Users press 29 keys on a centrifuge's control panel with wet gloves, and its outer skin must keep water, detergent and 70% ethanol out while letting them feel each key. It lies on a flat steel plate of 482 x 75.5 mm with openings 0.5 mm larger than the keys on every side; switch stems end 0.5 mm above the plate, move 0.3 mm and need about 2.5 N. From a point 0.5 mm below the middle of the plate's lower edge, x right and y up in mm, there are eight keys 14.5 square from x -100.5 at 18.3 pitch, y 13; 14.5x9 at x 53, 71.3, 89.6 and 36x9 at x -182, all at y 10.5, 23, 35.5, 48; 18x9 at (110,10.5); 15x15 at y 14 and 15x11 at y 33, both at x 196 and 215; and a display window, 155x28 at (-41.5,45), under a separate clear pane; 2,000 a year.

A skin that seals 29 keys and still bends under a finger has to be one thin sheet. It is 0.3 mm PET, which stands ethanol, formed over a tool, trimmed and printed.

Each key is raised by 0.7 mm, so a finger finds its edge. The hollow beneath is also 0.7 mm deep and clears the resting stem by 0.2 mm, so the film does not hold a switch down. A press takes up this 0.2 mm and then the switch's 0.3 mm, 0.5 mm in all, which stays within the key's height.

The walls of the keys slope at 45°. So shallow a form stretches the film little and leaves the tool easily. At their feet the keys are 0.7 mm larger on every side, which leaves at least 12.5 - 9 - 1.4 = 2.1 mm of flat film between them for the adhesive.

The only opening is the display's window, which the clear pane covers.

CAD program (CadQuery, mm):

```python
"""Key film."""

import cadquery as cq

PANEL_W = 482
PANEL_H = 76
FILM = 0.3
KEY_RISE = 0.7
KEY_PITCH, KEY_ROWS = 18.3, (10.5, 23, 35.5, 48)
KEYS = ([(-100.5 + KEY_PITCH * i, 13, 14.5, 14.5) for i in range(8)]  # x, y, width, height
        + [(53 + KEY_PITCH * i, y, 14.5, 9) for i in range(3) for y in KEY_ROWS]
        + [(110, KEY_ROWS[0], 18, 9)] + [(-182, y, 36, 9) for y in KEY_ROWS]
        + [(x, y, 15, h) for x in (196, 215) for y, h in ((14, 15), (33, 11))])
WINDOW_AT, WINDOW = (-41.5, 45), (155, 28)


def rounded_plate(size, r, centre):
    return (
        cq.Workplane("XY")
        .box(*size, FILM, centered=(True, True, False))
        .edges("|Z")
        .fillet(r)
        .translate((*centre, 0))
    )


def key_faces(grow):
    sketch = cq.Sketch()
    for x, y, w, h in KEYS:
        sketch.push([(x, y)]).rect(w + 2 * grow, h + 2 * grow)
    return sketch.reset().vertices().fillet(1 + grow).reset()


keys = cq.Workplane("XY").placeSketch(key_faces(KEY_RISE)).extrude(KEY_RISE, taper=45)

film = (
    rounded_plate((PANEL_W, PANEL_H - 0.5), 2, (0, PANEL_H / 2 + 0.25))
    .cut(rounded_plate(WINDOW, 1, WINDOW_AT))
    .union(keys.translate((0, 0, FILM)))
    .cut(keys)
)

result = film
```
